Guard a toothed belt where it leaves the back of a machine's ram. Measure from the ram's rear face and the top of its top plate, whose edge is flush with that face.

The belt is 25 mm wide and runs 29 mm below the plate's top. It turns round a pulley with 70 mm rims, whose axis is 70 mm behind the ram; the pulley lies from 13 to 59 mm down. Under it stands a bearing housing, 110 mm wide, with its top 93 mm down. On that sit a 76 mm square cap, reaching 84 mm down, and a lock nut.

The top plate has two M6 threads, 70 mm apart and 22 mm in from the rear edge. The ram moves, so the guard travels between 2.7 and 3.7 m above the floor. It must come off quickly to change the belt. Dusty air, no load. Forty a year.

The two threads are on top, so the guard hangs from there: a flat flange lies on the ram's top plate and a box drops from it behind the ram. All of it is one piece of 2 mm DC01, laser cut, folded three times and powder coated, with no welding.

Outside it is 110 mm wide, as wide as the bearing housing, and reaches 112 mm back. The pulley's rim ends at 105 mm, so 5 mm stay free inside the rear wall. The walls hang to 81 mm below the plate's top, past the pulley, and stop above the bearing cap.

The side walls begin 8 mm behind the ram. The bottom stays open, with about 12 mm between the walls and the housing. A finger could enter that, but the guard never comes lower than 2.7 m, so I accept it. Two screws release it upward, and then the belt can be lifted off its pulley once the motor is slackened. Prop the ram before that: the motor's brake holds it only through this belt, and with the belt off the ram's screw is free to turn.

The part in CadQuery (millimetres):

```python
"""Belt guard, drawn upside down: z runs down from its upper face, which lies 2 mm above the ram's top plate; y runs back from the ram's rear face."""

import math

import cadquery as cq

SHEET = 2
FREE = {3: 3.4, 4: 4.5, 5: 5.5, 6: 6.6, 8: 9, 10: 11, 12: 13.5, 16: 17.5, 20: 22}


def mirrored(points):
    return [(-x, y) for x, y in points]


def symmetric(half):
    """An outline from its right half."""
    return [*half, *mirrored(half)[::-1]]


HOUSING_W = 110
RAM_WALL = 8
GUARD, GUARD_FOOT, GUARD_SCREWS = (HOUSING_W, 112, 83), 36, symmetric([(35, -22)])


def fold(plane, edge, wide, length):
    """A flange folded up from the sheet's edge, with its bend; the plane cuts it at the middle of its width."""
    inner, outer = SHEET, 2 * SHEET
    s = math.sqrt(0.5)
    return (
        plane.moveTo(edge, 0)
        .threePointArc((edge + outer * s, outer - outer * s), (edge + outer, outer))
        .lineTo(edge + outer, outer + length)
        .lineTo(edge + inner, outer + length)
        .lineTo(edge + inner, outer)
        .threePointArc((edge + inner * s, outer - inner * s), (edge, SHEET))
        .close()
        .extrude(wide / 2, both=True)
    )


half, long, high = (size - 2 * SHEET for size in (GUARD[0] / 2, *GUARD[1:]))

plate = (
    cq.Workplane("XY")
    .moveTo(0, (long - GUARD_FOOT) / 2)
    .rect(2 * half, long + GUARD_FOOT)
    .pushPoints(GUARD_SCREWS)
    .circle(FREE[6] / 2)
    .extrude(SHEET)
)

side_end = long - SHEET
side = fold(
    cq.Workplane("XZ", origin=(0, (RAM_WALL + side_end) / 2, 0)),
    half,
    side_end - RAM_WALL,
    high,
)
back = fold(cq.Workplane("YZ"), long, 2 * (half - SHEET), high)

result = plate.union(side).union(side.mirror("YZ")).union(back)
```
